A toy robot's foot has a hollow upright that needs a cover, and the cover must carry a free-running wheel. Datum: wheel axis at the upright's flat outer face; mm, back and up positive.

- Outer edge of the 1.5 wide rim round the hollow: (-13, -55), (10, -55), (25, -50.5), (30, -41.5), (24, -22.5), (10.4, 3), (-10.8, 0.5), (-14, -18.5), with an eye 22 across round the axis. In the hollow, a boss 11.4 across with an 8.4 hole for the wheel's screw stands on the axis, level with the face.
- Steel screws, 2.3 mm, come through it at (12, -23.5) and (-5.5, -24.5) and end 3.2 beyond the face. Their holes are opened to 5.2, 1.5 deep.
- The foot's sole sticks out below, up to -60.5.
- Wheel: 40 across, 19 wide, hub bore 12, hub 8.6 long from the wheel's back. It is kept on by an 8 mm screw along the axis, whose head is 13.5 across flats and has a 10.4 bearing face, 0.3 high. The screw clamps with 64 N and must not pinch the wheel.
- 67 N may act on the wheel.
- 100,000 a year, for indoor play.

The screw has to clamp the leg while the wheel stays free. So the wheel runs on a hollow post that is longer than its hub, and the screw head seats on the post's end, 15 mm from the upright. A tube round the 8.4 mm bore carries the clamp straight down to the upright.

The post is 11.6 mm across, which leaves the wheel at least 0.4 mm of play. With 67 N on the tyre's outer edge, up to 19.7 mm out from the post's shoulder, bending is 67 × 19.7 / 104 = 12.7 MPa, and ABS bears about 40.

The cover itself is a shell 5.2 mm high with 1.5 mm walls, moulded in ABS and pulled outward. A shoulder on the post, 15.6 mm across, stands 0.8 mm above it and keeps the wheel's back off the shell, even when the wheel tilts. Between the shoulder and the screw's head the hub has 9 + 0.3 - 8.6 = 0.7 mm of end play. That lets the wheel tilt by 0.7 / (7.8 + 6.75) = 0.048, which is under 3°, and its rim then dips (20 - 7.8) × 0.048 = 0.6 mm past the shoulder, 0.2 mm short of the shell. With the shoulder only 0.5 mm above the shell, the wheel could tilt about 4°, and its rim would dip 0.8 mm and rub. The lower edge stays about 5 mm above the part of the sole that sticks out.

Two bosses with 1.9 mm pilots take the steel screws. Their lips enter the opened holes and line the cover up. Panel lines and edge notches are decoration.

CAD program (FreeCAD, mm):

```python
"""Right shin shell, built as the left one and mirrored.

The origin is on the floor in the robot's middle: the wheel's axis lies at y 2, z 68.5, the upright's face at x -59, and outward is -x.
"""

import math
import FreeCAD as App
import Part
from FreeCAD import Vector

SIDE = 0  # planes across the x axis are given by their x
WALL = 1.5
DRAFT = math.tan(math.radians(1))
EDGE = 0.7
LINE = 0.9
PLAY = 0.2
FAR = 70
CALF_Y = 2
CALF_Z = 68.5
BORE_D = 8.4
SPIGOT_D = 11.6
PILOT_D = 1.9
BOSS_D = 5
BOSS_LIP = 1.5
SHIN_SEAM = 59
SHIN_OUT = 64.5
EYE_R = 11
SHIN = [(-11, 13.5), (12, 13.5), (27, 18), (32, 27), (26, 46), (12.4, 71.5), (-8.8, 69), (-12, 50)]
SHIN_LINES = [[(4, 45), (18, 33.5), (-4, 32), (2.5, 43)], [(6, 41), (6, 33.5)], [(11, 38.5), (12, 34)], [(25, 28), (20, 21.5), (-4, 20)],
              [(20, 27.5), (16, 24.5), (-4, 24)], [(-7, 36), (-7, 50), (-4, 54)], [(20, 42), (15, 51)]]
SHIN_NOTCHES = (32, 36.5, 41, 45.5)
SHIN_SCREWS = [(14, 45), (-3.5, 44)]
POST_L = 9
CALF_WHEEL_X = 65


def oblong(u0, u1, v0, v1):
    return [(u0, v0), (u1, v0), (u1, v1), (u0, v1)]


def inset(points, by):
    """The outline with its edges moved inward, all alike or edge by edge."""
    edges = list(zip(points, points[1:] + points[:1]))
    turn = math.copysign(1, sum(p[0] * q[1] - q[0] * p[1] for p, q in edges))
    lines = []
    for (p, q), d in zip(edges, by if isinstance(by, tuple) else [by] * len(edges)):
        a, b = turn * (p[1] - q[1]) / math.dist(p, q), turn * (q[0] - p[0]) / math.dist(p, q)
        lines.append((a, b, a * p[0] + b * p[1] + d))
    return [((c * e - b * f) / (a * e - b * d), (a * f - c * d) / (a * e - b * d)) for (a, b, c), (d, e, f) in zip(lines[-1:] + lines, lines)]


def stroke(points, width=LINE):
    """The outline of a line of that width."""
    ways = [(Vector(*q, 0) - Vector(*p, 0)).normalize() for p, q in zip(points, points[1:])]
    sides = [(a + b).cross(Vector(0, 0, 1)) * (width / 2 / (1 + a.dot(b))) for a, b in zip(ways[:1] + ways, ways + ways[-1:])]
    return [(u + s.x, v + s.y) for (u, v), s in zip(points, sides)] + [(u - s.x, v - s.y) for (u, v), s in zip(points, sides)][::-1]


def tiers(plane, rows):
    """A flat-faced loft through (height, outline) rows."""
    rings = [[Vector(plane + h, u, v) for u, v in points] for h, points in rows]
    walls = [[a[k - 1], a[k], b[k], b[k - 1]] for a, b in zip(rings, rings[1:]) for k in range(len(a))]
    faces = [Part.Face(Part.makePolygon(corners + corners[:1])) for corners in (rings[0], *walls, rings[-1])]
    solid = Part.makeSolid(Part.makeShell(faces))
    if solid.Volume < 0:
        solid.reverse()
    # the faces themselves must point outward, as a fillet ignores the solid's own orientation
    return Part.makeSolid(Part.makeShell(solid.Faces))


def prism(plane, points, start, end, draft=0.0):
    return tiers(plane, [(start, points), (end, inset(points, abs(end - start) * draft))])


def softened(solid, plane, radius=EDGE):
    """The solid with its edges rounded, but for those of its rim in the plane."""
    return solid.makeFillet(radius, [e for e in solid.Edges if abs(e.CenterOfMass.x - plane) > 0.01])


def mound(plane, points, steps, wall=0.0):
    """A bevelled body that stands on the plane; with wall, the room inside it."""
    rows = [(0, (wall,) * len(points))]
    for k, (high, by) in enumerate(steps, 1):
        (low, before), last = rows[-1], k == len(steps)
        high, more = high - (wall if last else wall / 2), wall / 2 if last else wall
        rows.append((high, tuple(max(by + more, a + (high - low) * DRAFT) for a in before)))
    solid = tiers(plane, [(h, inset(points, by)) for h, by in rows])
    return solid if wall else softened(solid, plane)


def turned(plane, at, profile):
    """A (radius, height) profile revolved about the plane's normal through at."""
    u, v = at
    points = [Vector(plane + h, u, v - r) for r, h in profile]
    face = Part.Face(Part.makePolygon(points + points[:1]))
    solid = face.revolve(Vector(plane, u, v), Vector(1, 0, 0), 360)
    if solid.Volume < 0:
        solid.reverse()
    return solid


def pin(plane, at, d, start, end, draft=DRAFT):
    """A round pin, d across at its start, that narrows toward its end; a negative draft widens it."""
    return turned(plane, at, [(0, start), (d / 2, start), (d / 2 - abs(end - start) * draft, end), (0, end)])


def tube(plane, at, bore, d, start, end):
    """A boss that is d across at its free start and thickens toward its root."""
    grow = abs(end - start) * DRAFT
    return turned(plane, at, [(bore / 2, start), (d / 2, start), (d / 2 + grow, end), (bore / 2 - 0.6 * grow, end)])


def boss_lip(plane, at):
    r = BOSS_D / 2 - PLAY / 2
    return turned(plane, at, [(PILOT_D / 2, 0), (r, 0), (r, 0.3 - BOSS_LIP), (BOSS_D / 2 - 0.3, -BOSS_LIP), (PILOT_D / 2, -BOSS_LIP)])


def half_shell(skin, room, plane, screws=(), inside=()):
    """The half on the outer side of the plane, with its inner ribs and its screw bosses with their pilots."""
    hollow = room
    for rib in inside:
        hollow = hollow.cut(rib)
    for at in screws:
        hollow = hollow.cut(tube(plane, at, PILOT_D, BOSS_D, -1, 40))
    half = skin.cut(hollow)
    for at in screws:
        half = half.fuse(boss_lip(plane, at))
    return half.removeSplitter()


EYE, SHIN_PARTING = (CALF_Y, CALF_Z), SIDE + SHIN_SEAM


def wheel_post(at, wheel_x, root):
    """The hollow post that a wheel runs on, with the shoulder that keeps a tilted wheel off the shell."""
    r, end = SPIGOT_D / 2, wheel_x + POST_L
    return turned(SIDE, at, [(0, root), (r + 2.2, root), (r + 2, wheel_x), (r, wheel_x), (r - 0.1, end - 0.4), (r - 0.45, end), (0, end)])


def make_left_shin_shell():
    """The cover of the foot's upright, with the calf wheel's post."""
    deep = SHIN_OUT - SHIN_SEAM - 0.3
    steps = [(deep - 2, 0), (deep, 1.6)]

    def eye(wall):
        return turned(SHIN_PARTING, EYE, [(0, 0), (EYE_R - wall, 0), (EYE_R - wall - 0.05, deep - 2), (EYE_R - wall - 1.2, deep - wall),
                                          (0, deep - wall)])

    skin = mound(SHIN_PARTING, SHIN, steps)
    for line in SHIN_LINES:
        skin = skin.cut(prism(SHIN_PARTING, stroke(line, 1.2), deep - 0.5, 10))
    for z in SHIN_NOTCHES:
        skin = skin.cut(prism(SHIN_PARTING, oblong(-15, SHIN[-1][0] + 0.7, z, z + LINE), 0.6, 10, -DRAFT))
    skin = skin.fuse(eye(0)).removeSplitter()
    skin = skin.fuse(wheel_post(EYE, CALF_WHEEL_X, SHIN_SEAM + 3)).removeSplitter()
    room = mound(SHIN_PARTING, SHIN, steps, WALL).fuse(eye(WALL)).removeSplitter()
    shell = half_shell(skin, room, SHIN_PARTING, SHIN_SCREWS, [pin(SIDE, EYE, BORE_D + 2 * WALL, SHIN_SEAM - 1, FAR, -DRAFT)])
    return shell.cut(pin(SIDE, EYE, BORE_D, CALF_WHEEL_X + POST_L, SHIN_SEAM - 1, -DRAFT)).removeSplitter()


piece = make_left_shin_shell()

result = piece.mirror(Vector(0, 0, 0), Vector(1, 0, 0))
Part.show(result)
```
